Two power inlets of a welding torch meet here and leave by one outlet, with 420 A at 60 % duty and 20 l/min of gas.

- Datum: outlet axis, x forward. The inlets lie level, 17° to each side, and cross the outlet at x −19; s runs back along each inlet from there.
- Contact tubes: M12x1 studs 15 mm long, 18 mm shoulders square to the inlet at s 52, O-ring under each shoulder.
- Wire collars, fitted first: M12x1, bearing on a step at s 26; a 6 mm stem goes on to s 15.5 with gas round it.
- Neck seat: M20x1 stud 11.5 mm long, 27 mm shoulder at x −13, O-ring under it.
- Wire guide: 14.8 mm round, bears at x −28; an 8 mm thick tongue reaches to x −32 and must not turn.
- Height: at most 30 mm, inside a plastic housing.
- We need 200 a year, on three-axis mills.

Three threaded joints and their gas ways meet in one conductor, so I mill it from 25 mm brass plate. C360 cuts clean fine threads and conducts well enough over so thick a section.

Seen from above, the two rear faces stand square to the inlets. Each tube's shoulder then lands flat and carries the current, while the thread only clamps. The ports are cut with the block on an angle plate.

Each inlet port steps down: a 12.9 mm O-ring chamber, the M12x1 thread, a step at s 26 for the collar, then a 9.5 mm gas hole round the stem. The front port has its floor at x −28, where the wire guide bears.

Behind that floor a slot 8.2 mm high and 18.6 mm wide keys the tongue. It is wider than the guide, so gas passes at both ends. The gas holes break into this slot, and no cross drilling is needed.

The part in CadQuery (millimetres):

```python
"""Junction block. Joins current and gas of both inlets"""

import math
import cadquery as cq

SPLAY = 17  # each inlet against the outlet
VERTEX_X = -19
BLOCK_X, BLOCK_T, BLOCK_FRONT_W, BLOCK_S, BLOCK_SIDE, BLOCK_CORNER_R = -13, 25, 32, 52, 13.5, 4
BLOCK_FLOOR_X, PORT_FLOOR_S = -28, 26
SLOT_X, SLOT_W, SLOT_R = -37, 18.6, 3.2  # keys the wire guide's tongue; the gas passes at the slot's ends
GAS_D, GAS_END_S = 9.5, 16.5
TUBE_THREAD = 12
FINE_PITCH = 1
RELIEF_UNDER = 1.5
TAP_SHORT = 1.5
NECK_THREAD = 20
GLAND = 1.2
GLAND_W = 2.2
END_PLAY = 0.2
MERGE_TONGUE = 8
SIN, COS = math.sin(math.radians(SPLAY)), math.cos(math.radians(SPLAY))
SIDES = (1, -1)


def inlet(side, s=0):
    """On an inlet's axis: z points to the cable, x up."""
    return cq.Plane(origin=(VERTEX_X - s * COS, side * s * SIN, 0), xDir=(0, 0, 1), normal=(-COS, side * SIN, 0))


def facing(x):
    """Square to the outlet: z points forward, x up."""
    return cq.Plane(origin=(x, 0, 0), xDir=(0, 0, 1), normal=(1, 0, 0))


def turned(profile):
    """A body of revolution about z from (diameter, z) points."""
    points = [(d / 2, z) for d, z in profile]
    return cq.Workplane("XZ").polyline(points).close().revolve(360, (0, 0), (0, 1))


def bore(plane, *steps, lead):
    """A stepped hole down from the plane, from (diameter, depth) steps, with a lead-in at its mouth."""
    first = steps[0][0]
    profile, top = [(0, 0), (first + 2 * lead, 0)], lead
    for d, depth in steps:
        profile += [(d, -top), (d, -depth)]
        top = depth
    body = turned(profile + [(0, -top)])
    return cq.Workplane(obj=body.val().moved(plane.location))


def block_body():
    """The junction block from above: its rear faces stand square to the inlets."""
    x, y = VERTEX_X - BLOCK_S * COS + BLOCK_SIDE * SIN, BLOCK_S * SIN + BLOCK_SIDE * COS
    return (
        cq.Workplane("XY")
        .polyline([(BLOCK_X, -BLOCK_FRONT_W / 2), (BLOCK_X, BLOCK_FRONT_W / 2), (x, y), (VERTEX_X - BLOCK_S / COS, 0), (x, -y)])
        .close()
        .extrude(BLOCK_T / 2, both=True)
        .edges("|Z")
        .fillet(BLOCK_CORNER_R)
    )


def port(d, depth):
    """The steps of the hole for a stud with thread diameter d: O-ring gland, thread, tap drill."""
    return (d - RELIEF_UNDER + 2 * GLAND, GLAND_W), (d, depth - TAP_SHORT), (d - FINE_PITCH, depth)


slot = (
    cq.Workplane(facing(SLOT_X))
    .rect(MERGE_TONGUE + END_PLAY, SLOT_W)
    .extrude(BLOCK_FLOOR_X - SLOT_X)
    .edges("|X")
    .fillet(SLOT_R)
)

block = block_body()
block = block.cut(bore(facing(BLOCK_X), *port(NECK_THREAD, BLOCK_X - BLOCK_FLOOR_X), lead=0.3))
block = block.cut(slot)
for side in SIDES:
    block = block.cut(
        bore(inlet(side, BLOCK_S), *port(TUBE_THREAD, BLOCK_S - PORT_FLOOR_S), (GAS_D, BLOCK_S - GAS_END_S), lead=0.3)
    )

result = block
```
